This piece insulates one link of an outdoor power-line string in salt fog, and passes 70 kN from a steel pin inside it to an iron cap round it, both set in mortar at least 2 mm thick; 300,000 are needed a year. Measured from the cap's rim, which rests on 0.8 mm of felt, the cap's opening is 61 mm wide for 5.7 mm, widens to 65 mm at 16.7 mm and ends in a dome at 52.2 mm, while the pin has a 16.4 mm shank, a 25 mm cone from 15.6 to 36 mm up and an end at 37.6 mm under 1.6 mm of felt. The next link's cap, 82 mm across at its widest, reaches to 58.8 mm below the rim, and the piece must give two wings within 310 mm of width, 400 mm of surface path, no puncture at 110 kV, and wings that fall off visibly when damaged.

Pressing suits a round glass body at this volume. Soda-lime glass is then air-toughened, so its compressed skin covers the tension from the wedged pin and a damaged shell sheds its wings.

The head is 53 mm across with a 33 mm bore. That leaves 10 mm of glass, and 9.6 mm at the crown's corner, against puncture. Four rounded ribs key its outside into the mortar. The bore is drawn at the major diameter of the round thread that keys its inside, and it flares to 35 mm so that the plunger can unscrew.

The upper wing is flat, 278 mm across and about 9 mm thick at its edge. The lower one is a cone of 280 mm, hollow so that the next cap can rise into it. Together they give about 443 mm of surface path. A 6 mm drip rib stands between the hollow and the bore. The shell's rims and corners are rounded for pressing and toughening.

CAD program (build123d, mm):

```python
"""Shell. z runs up the axis from the lower wing's rim; the cap's rim lies at z = 100.3."""

from build123d import *

SHELL_R, WING_R, WAIST_R = 140, 139, 73
WING_TOP, WING_ROOT, CEILING = 99.5, 80, 85
WING_EDGE_Z, WING_EDGE_T = 83.5, 8.5
HEAD_R, HEAD_TOP, GLASS_WALL = 26.5, 149.5, 10
BORE_R, BORE_TOP = HEAD_R - GLASS_WALL, HEAD_TOP - GLASS_WALL
RIBS, RIB_FROM, RIB_PITCH, RIB_H, RIB_ROUND = 4, 104, 7, 1.5, 2.5  # they key the head into the outer cement
FLARE_R, FLARE_TOP = BORE_R + 1, CEILING + 8
CORRUGATION = [(HEAD_R + RIB_H * (i % 2), RIB_FROM + i * RIB_PITCH / 2, RIB_ROUND) for i in range(2 * RIBS, -1, -1)]
HEAD = [(0, HEAD_TOP), (HEAD_R, HEAD_TOP, 16), *CORRUGATION, (HEAD_R, WING_TOP, 3)]
FLAT_WING = [(62, WING_TOP, 100), (WING_R, WING_EDGE_Z + WING_EDGE_T, 4.4), (WING_R, WING_EDGE_Z, 4.4)]
CONICAL_WING = [(WAIST_R, WING_ROOT, 7), (83, 58, 15), (SHELL_R, 9.5, 7), (SHELL_R, 0, 6)]
HOLLOW = [(127, 0, 2), (127, 5.5, 4), (72.5, 52, 12), (57, CEILING, 7)]
DRIP_RIB = [(35, CEILING, 3), (32.5, 79, 3), (26, 79, 3), (23.5, CEILING, 3)]
BORE = [(FLARE_R, CEILING, 2), (BORE_R, FLARE_TOP), (BORE_R, BORE_TOP, 5), (0, BORE_TOP)]
SHELL_OUTSIDE = [*HEAD, *FLAT_WING, *CONICAL_WING]
SHELL_INSIDE = [*HOLLOW, *DRIP_RIB, *BORE]
outline = [*SHELL_OUTSIDE, *SHELL_INSIDE]

with BuildPart() as body:
    with BuildSketch(Plane.XZ) as section:
        Polygon(*[point[:2] for point in outline], align=None)
        for r, z, radius in (point for point in outline if len(point) == 3):
            fillet(section.vertices().sort_by_distance((r, z, 0))[0], radius)
    revolve(axis=Axis.Z)

result = body.part
```
